Design the rotating tip that turns one screw cap in an eight-spindle capper. Take z = 0 at the step that carries it, up positive.

- Below the step: a 6.00 mm bearing bore, 3.7 mm long. Above: an 8 mm counterbore.
- A 2.96 mm shaft end enters from above, down to z −5. A 5 mm ring on that shaft has its underside at z 1.0 and must normally stay clear.
- A sprung gear presses down with 21 N. Its six teeth hang from z 3.2 to 2.2, between 5.4 and 7.7 mm diameter, with upright flanks for opening and 38° ramps for closing.
- The cap's socket is 6 mm across and deep; its ribs fit three flats, 120° apart, 2.2 mm from the axis.
- A stripper plate with 6.4 mm holes slides along the tip, its underside from z −12 to −18.4. There the cap must come loose.

Closing takes 0.1 N m, a stuck cap up to 1 N m. Alcohol wipes; 12,000 a year.

Clutch teeth, flats and a blind bore in one small piece, 12,000 times a year, point to metal injection moulding. Stainless 420 can be hardened for the teeth and stands the wiping. Only the journal and the shaft's bore are ground.

A 7.7 mm collar, 2.2 mm high, rests on the step and carries the six teeth. The journal below it is 5.92 mm, so it runs with 0.08 mm of play. The 3.00 mm bore guides the shaft end, and a 5.4 mm recess keeps 0.3 mm under the shaft's ring.

The tip ends at z −19.5. Over its last 3 mm the flats close from 2.2 to 1.6 mm and the round lands taper too, so at the end of the stripping stroke only about 1 mm of loose nose is left in the cap.

The bore stops at z −7.5, above the flats, which leaves them solid. At 1 N m a 4.4 mm core would see 16T/πd³ = 60 MPa.

CAD program (build123d, mm):

```python
"""Driver. Here z = 0 lies 4 mm below the step that carries it, so each z is the brief's plus 4."""

import math
from build123d import *

TIP_D, TIP_END, TIP_FLAT, TIP_FLAT_TOP = 5.85, -15.5, 2.2, -5.5
TIP_NOSE, TIP_NOSE_D, TIP_NOSE_FLAT = 3, 4.2, 1.6  # lands and flats taper over the nose, where a cap comes free
TIP_JOURNAL_D, TIP_JOURNAL_Z = 5.92, 0  # ground, as is the bore: the shank's lower end runs on these two
TIP_BORE_Z, TIP_CORE_D, TIP_CORE_Z = -1.6, 2.7, -3.5  # the ground bore ends in a smaller, moulded one
RING_D, RING_Z, RING_H = 7.7, 4, 2.2
METAL_DRAFT = 0.3
TEETH, TOOTH_H, TOOTH_LAND, TOOTH_RAMP, TOOTH_INNER_D = 6, 1, 0.6, 38, 5.4  # tooth count and height
TOOTH_R = 3.25  # where land and ramp have these sizes
GEAR_Z = RING_Z + RING_H + TOOTH_H
STOP_H = 1.8
STOP_LIFT = 0.4
STOP_Z = GEAR_Z - STOP_LIFT - STOP_H
END_PLAY = 0.3
STUB_D = 3
LEAD_IN = 0.3


def tan(angle):
    return math.tan(math.radians(angle))


def rounded(corners):
    """A face with the corners (x, y) or (x, y, radius)."""
    face = Face(Wire.make_polygon([c[:2] for c in corners]))
    for x, y, radius in (c for c in corners if len(c) > 2):
        face = face.fillet_2d(radius, [face.vertices().sort_by_distance((x, y))[0]])
    return face if face.normal_at().Z > 0 else -face


def turned(profile):
    """The half section (radius, z) of a round piece."""
    return Plane.XZ * rounded(profile)


def clutch_teeth():
    """A ring of teeth on z = 0, each with an upright flank clockwise and a ramp anticlockwise; all edges are radial, so the ramps bear across their width."""
    land, ramp = math.degrees(TOOTH_LAND / TOOTH_R), math.degrees(TOOTH_H / tan(TOOTH_RAMP) / TOOTH_R)
    flank = land + ramp / 2
    with BuildPart() as tooth:
        for x in (TOOTH_INNER_D / 2 - 0.7, RING_D / 2 + 0.3):
            with BuildSketch(Plane.YZ.offset(x)):
                Polygon(*[(x * tan(turn), z) for turn, z in ((-flank, 0), (ramp / 2, 0), (-ramp / 2, TOOTH_H), (-flank, TOOTH_H))], align=None)
        loft(ruled=True)
        Cylinder(RING_D / 2, 4 * TOOTH_H, rotation=(0, 0, -90), mode=Mode.INTERSECT)
        Cylinder(TOOTH_INNER_D / 2, 4 * TOOTH_H, rotation=(0, 0, -90), mode=Mode.SUBTRACT)
    return [Rot(0, 0, flank + 360 / TEETH * k) * tooth.part.solid() for k in range(TEETH)]


stock = 0

slope = tan(METAL_DRAFT) * bool(stock)
slim = (TIP_JOURNAL_Z - TIP_END - TIP_NOSE) * tan(METAL_DRAFT)
journal, bore, top, floor = TIP_JOURNAL_D / 2 + stock, STUB_D / 2 - stock, RING_Z + RING_H, STOP_Z - END_PLAY
with BuildPart() as driver:
    revolve(turned([(0, TIP_END), (TIP_NOSE_D / 2, TIP_END, 0.6), (TIP_D / 2 - slim, TIP_END + TIP_NOSE, 1.5), (TIP_D / 2, TIP_JOURNAL_Z), (journal, TIP_JOURNAL_Z),
                    (journal + (RING_Z - TIP_JOURNAL_Z) * slope, RING_Z), (RING_D / 2, RING_Z), (RING_D / 2, top), (TOOTH_INNER_D / 2, top), (TOOTH_INNER_D / 2, floor),
                    (STUB_D / 2 + LEAD_IN, floor), (bore, floor - LEAD_IN - stock), (bore - (floor - TIP_BORE_Z) * slope, TIP_BORE_Z), (TIP_CORE_D / 2, TIP_BORE_Z),
                    (TIP_CORE_D / 2, TIP_CORE_Z), (0, TIP_CORE_Z)]), Axis.Z)
    half = (TIP_FLAT_TOP - TIP_END) / 2 * tan(METAL_DRAFT)
    flat = turned([(TIP_NOSE_FLAT, TIP_END), (TIP_NOSE_FLAT, TIP_END - 1), (TIP_D, TIP_END - 1), (TIP_D, TIP_FLAT_TOP + 1), (TIP_D / 2, TIP_FLAT_TOP + 1),
                   (TIP_FLAT + half, TIP_FLAT_TOP - 2.5), (TIP_FLAT - half, TIP_END + TIP_NOSE)])
    for k in range(3):
        extrude(Rot(0, 0, 120 * k + 45) * flat, TIP_D / 2, both=True, mode=Mode.SUBTRACT)
    with Locations((0, 0, top)):
        add(clutch_teeth())

result = driver.part
```
